This is the body of an oil-filled underwater thruster; six are needed, all for one vehicle. The oil follows the sea's pressure, so the walls carry no pressure difference.

Heights run from the shoulder where the nose seats, toward the propeller. The nose, 62 mm in diameter, has an internal M56 x 1.5 thread and clamps a bladder's rim, 53 mm across, on this part's front end. A 608 bearing (22 x 7 mm) sits from 66.5 to 73.5 mm. The stator, 50 mm in diameter and 14 mm long, is bonded in from 96 to 110 mm, and its windings stand 4 mm out at each end. The tail cap seats at 127 mm, with a 10 mm long spigot for a 50.4 mm bore, an O-ring and four M3 screws on a 28.1 mm radius.

A cable gland and an oil plug, both M12 x 1.5 with 6 mm stems, enter near the nose. Phase and Hall leads run from there to the stator. A flat bracket, 50 mm long, holds the body from one side. Propeller thrust reaches 110 N, and someone may lean with 200 N on the duct, at 165 mm.

Bearing, stator and tail bore must share one axis, so I turn all three in one chucking from 6061-T6 bar. The nose end, the flat and the ports follow.

Outside it is a plain 62 mm cylinder. The stator seat is 50.05 mm and ends at a shoulder, with a 47.6 mm room for the windings behind it. At the tail the wall is 5.8 mm, and the M3 threads on 28.1 mm lie in its middle with 1.4 mm of metal on either side.

Between the oil chamber and the motor the body stays thick. This middle holds the bearing and gives depth for the bracket's two M5 threads, 12 mm deep and 24 mm apart, in a milled flat. If 200 N pull the duct away from the bracket, the body tips over the bracket's front edge, and the screw nearer the duct takes 200 x 138 x 37/(37² + 13²) = 660 N, which is light for an M5.

Two 7 mm ways through the middle keep phase and Hall leads apart, and an 18 mm bore lets oil pass. Each port has a 19 mm spot face and 6.5 mm of wall for the 6 mm stem.

CAD program (build123d, mm):

```python
"""Motor housing."""

import math
from build123d import *

def on_ring(angle, r):
    return (r * math.cos(math.radians(angle)), r * math.sin(math.radians(angle)))


POD_D, POD_L = 62, 127
NOSE_THREAD = 56
NOSE_SPIGOT = 12
NOSE_RELIEF = 3
NOSE_ROOT = 53.6
CHAMBER_D, CHAMBER_Z, OIL_WAY = 44, 22, 18
PORT_Z = 12
PORT_X = 28.5
PORT_FACE = 19
PORT_THREAD = 12
WIRE_WAY, WIRE_WAY_X = 7, 17
PAD_Y, PAD_Z, PAD_L, PAD_SCREWS, PAD_TAP = 29, 52, 52, 24, 12
BEARING_D = 22
FAR_BEARING_Z, MOTOR_ROOM_Z, MOTOR_ROOM_D = 66.5, 74, 47.6
STATOR_Z, STATOR_SEAT = 96, 50.05
TAIL_BORE = 50.4
TAIL_SPIGOT = 10
TAIL_SCREW_R, TAIL_TAP = 28.1, 7.5
TAIL_SCREWS, NOZZLE_SCREWS = [[on_ring(a, TAIL_SCREW_R) for a in range(first, 360, 90)] for first in (0, 45)]
UP, DOWN = (Align.CENTER, Align.CENTER, Align.MIN), (Align.CENTER, Align.CENTER, Align.MAX)


def half_section(*points):
    """The half section of a round piece, through (diameter, z) points."""
    return Plane.XZ * Face(Wire.make_polygon([(d / 2, z, 0) for d, z in points]))


with BuildPart() as housing:
    revolve(half_section(
        (NOSE_ROOT, -NOSE_SPIGOT), (NOSE_THREAD, 1.2 - NOSE_SPIGOT), (NOSE_THREAD, -NOSE_RELIEF), (NOSE_ROOT, -NOSE_RELIEF), (NOSE_ROOT, 0),
        (POD_D - 0.6, 0), (POD_D, 0.3), (POD_D, POD_L - 0.3), (POD_D - 0.6, POD_L),
        (TAIL_BORE + 1, POD_L), (TAIL_BORE, POD_L - 1.5), (TAIL_BORE, POD_L - TAIL_SPIGOT - 1), (STATOR_SEAT, POD_L - TAIL_SPIGOT - 2),
        (STATOR_SEAT, STATOR_Z), (MOTOR_ROOM_D, STATOR_Z), (MOTOR_ROOM_D, MOTOR_ROOM_Z),
        (BEARING_D + 1, MOTOR_ROOM_Z), (BEARING_D + 0.01, MOTOR_ROOM_Z - 0.5), (BEARING_D + 0.01, FAR_BEARING_Z - 1), (OIL_WAY, FAR_BEARING_Z - 1),
        (OIL_WAY, CHAMBER_Z), (CHAMBER_D, CHAMBER_Z), (CHAMBER_D, 0.5 - NOSE_SPIGOT), (CHAMBER_D + 1, -NOSE_SPIGOT)), Axis.Z)
    with Locations((0, PAD_Y, PAD_Z)):  # flat for the bracket
        Box(POD_D, 10, PAD_L, align=(Align.CENTER, Align.MIN, Align.CENTER), mode=Mode.SUBTRACT)
    with Locations(*[Location((0, PAD_Y, PAD_Z + s * PAD_SCREWS / 2), (-90, 0, 0)) for s in (-1, 1)]):  # M5
        Hole(5 / 2, PAD_TAP)
    with Locations(*[Location((s * PORT_X, 0, PORT_Z), (0, s * 90, 0)) for s in (-1, 1)]):  # one port takes the cable, the other the oil plug
        Cylinder(PORT_FACE / 2, 5, align=UP, mode=Mode.SUBTRACT)
        Hole(PORT_THREAD / 2, 10)
    with Locations(*[(s * WIRE_WAY_X, 0, MOTOR_ROOM_Z) for s in (-1, 1)]):
        Cylinder(WIRE_WAY / 2, MOTOR_ROOM_Z - CHAMBER_Z, align=DOWN, mode=Mode.SUBTRACT)
    with Locations(*[(x, y, POD_L) for x, y in TAIL_SCREWS]):  # M3
        Hole(3 / 2, TAIL_TAP)

result = housing.part
```
